Design the housing that joins two motors, one above and one below, to the tip of a drone's arm. Datum: the motors' common axis where it meets the arm's axis; the arm lies toward −x and slopes down that way by 10 degrees.

- Arm: carbon tube 40 mm outside, 36 mm inside, ending at x −37, with a vertical 3.4 mm hole at x −50. Six leads come out of it.
- Motor flanges: 73 mm across, seated at z ±32. Each has four lugs, 10 mm wide and 17 mm long, on a 66.8 mm circle at 60, 120, 240 and 300 degrees from +x, with radial M3 threads 13 mm in from the seat.
- The lugs bring the speed controllers' heat, which must reach the outside air.
- Two mated connector pairs, together 24 mm wide and 34 mm high, pass in from +x. A cover closes that side with M3 screws at z ±26.
- Thrust: 150 N along the motor axis.
- Water must run out. 150 a year.

The housing has to carry thrust and shed heat, so I mill it from 6061: the lugs are screwed to it metal on metal, and its skin stands in the propellers' wash.

The body matches the flanges at 73 mm. Its 67 mm bore leaves a 3 mm wall and 0.1 mm round the lugs. Small flats seat the screw heads.

A socket reaches to x −70 and overlaps the tube by 33 mm. Its 40.4 mm bore leaves 0.2 mm all round for adhesive, and a cross bolt backs up the bond. Thrust makes 150 × 0.070 = 10.5 N·m at the mouth, or a couple of about 480 N over two thirds of the overlap. A step stops the tube, and a 36 mm passage lets the leads through.

The window is 48 × 42 mm, which leaves room for the leads' bends and for the cover's threads above and below. A notch in the lower rim on the arm's side drains the lowest corner.

The part in CadQuery (millimetres):

```python
"""Pod. The motors' lugs are screwed to it metal on metal, and it is the speed controllers' heat sink in the propellers' wash."""

import cadquery as cq

TUBE_D = 40
ARM_WALL = 2
M3_CLEAR = 3.4
DRAIN_D = 3
POD_D, POD_H, POD_BLEND = 73, 64, 4
POD_SOCKET_L, POD_MOUTH_D, POD_COLLAR_D, POD_COLLAR_L = 70, 45, 53, 56
POD_BOLT_X, POD_BOLT_GRIP, POD_SPOT_D = 50, 50, 9
POD_BORE, POD_TUBE_STOP, POD_SEAT_D = 67, 37, TUBE_D + 0.4
COVER_T, COVER_SCREW_Z, WINDOW, WINDOW_CORNER = 1.5, 26, (48, 42), 6.5
LUG_ANGLES = (60, 120, 240, 300)
LUG_SCREW_Z = -13
LUG_SEAT_R = 36.2
LUG_W = 10
LUG_FLAT_L = 18


def pod_socket():
    """The half section of the socket for the arm, which lies along -x."""
    return (
        cq.Sketch()
        .polygon([(0, 0), (0, POD_COLLAR_D / 2), (-POD_COLLAR_L, POD_COLLAR_D / 2), (-POD_COLLAR_L - 7, POD_MOUTH_D / 2 + 0.5),
                  (-POD_SOCKET_L, POD_MOUTH_D / 2), (-POD_SOCKET_L, 0), (0, 0)])
        .vertices(cq.selectors.BoxSelector((-POD_SOCKET_L + 1, 0, -1), (-1, POD_COLLAR_D, 1)))
        .fillet(6)
    )


socket = cq.Workplane("XY").placeSketch(pod_socket()).revolve(360, (0, 0, 0), (1, 0, 0))
pod = (
    cq.Workplane("XY")
    .circle(POD_D / 2)
    .extrude(POD_H / 2, both=True)
    .union(socket)
    .edges()
    .filter(lambda e: e.geomType() not in ("LINE", "CIRCLE"))
    .fillet(POD_BLEND)
)
pod = pod.faces(">Z").workplane(origin=(0, 0, 0)).hole(POD_BORE)
pod = pod.faces(">Z or <Z").edges(cq.selectors.RadiusNthSelector(0)).chamfer(0.5)

pod = (
    pod.faces("<X")
    .workplane(origin=(0, 0, 0))
    .cskHole(POD_SEAT_D, POD_SEAT_D + 1, 90, depth=POD_SOCKET_L - POD_TUBE_STOP)
    .faces("<X")
    .workplane(origin=(0, 0, 0))
    .circle(TUBE_D / 2 - ARM_WALL)
    .cutBlind(-POD_SOCKET_L)
)

window = cq.Workplane("YZ").rect(*WINDOW).extrude(POD_D).edges("|X").fillet(WINDOW_CORNER)
pod = pod.cut(window)

drain = cq.Workplane("XY", origin=(-POD_BORE / 2, 0, -POD_H / 2)).box(10, DRAIN_D, DRAIN_D)
pod = pod.cut(drain)  # drains its lowest corner

bolt = (
    cq.Workplane("XY", origin=(-POD_BOLT_X, 0, 0))
    .circle(M3_CLEAR / 2)
    .extrude(POD_BOLT_GRIP / 2)
    .faces(">Z")
    .workplane()
    .circle(POD_SPOT_D / 2)
    .extrude(4)
)
pod = pod.cut(bolt).cut(bolt.mirror("XY"))

# flats for the screws' heads
flat = (
    cq.Workplane("XY")
    .box(2, LUG_W, LUG_FLAT_L, centered=(False, True, False))
    .translate((LUG_SEAT_R, 0, POD_H / 2 - LUG_FLAT_L))
)
screw = (
    cq.Workplane("YZ", origin=(LUG_SEAT_R, 0, POD_H / 2 + LUG_SCREW_Z))
    .circle(M3_CLEAR / 2)
    .extrude(-5)
)
for angle in LUG_ANGLES:
    for tool in (flat, screw):
        upper = tool.rotate((0, 0, 0), (0, 0, 1), angle)
        pod = pod.cut(upper).cut(upper.mirror("XY"))  # the upper and the lower motor

cover_screws = (
    cq.Workplane("YZ", origin=(POD_D / 2 + COVER_T, 0, 0))
    .pushPoints([(0, -COVER_SCREW_Z), (0, COVER_SCREW_Z)])
    .circle(1.5)
    .extrude(-6)
)
pod = pod.cut(cover_screws)

result = pod
```
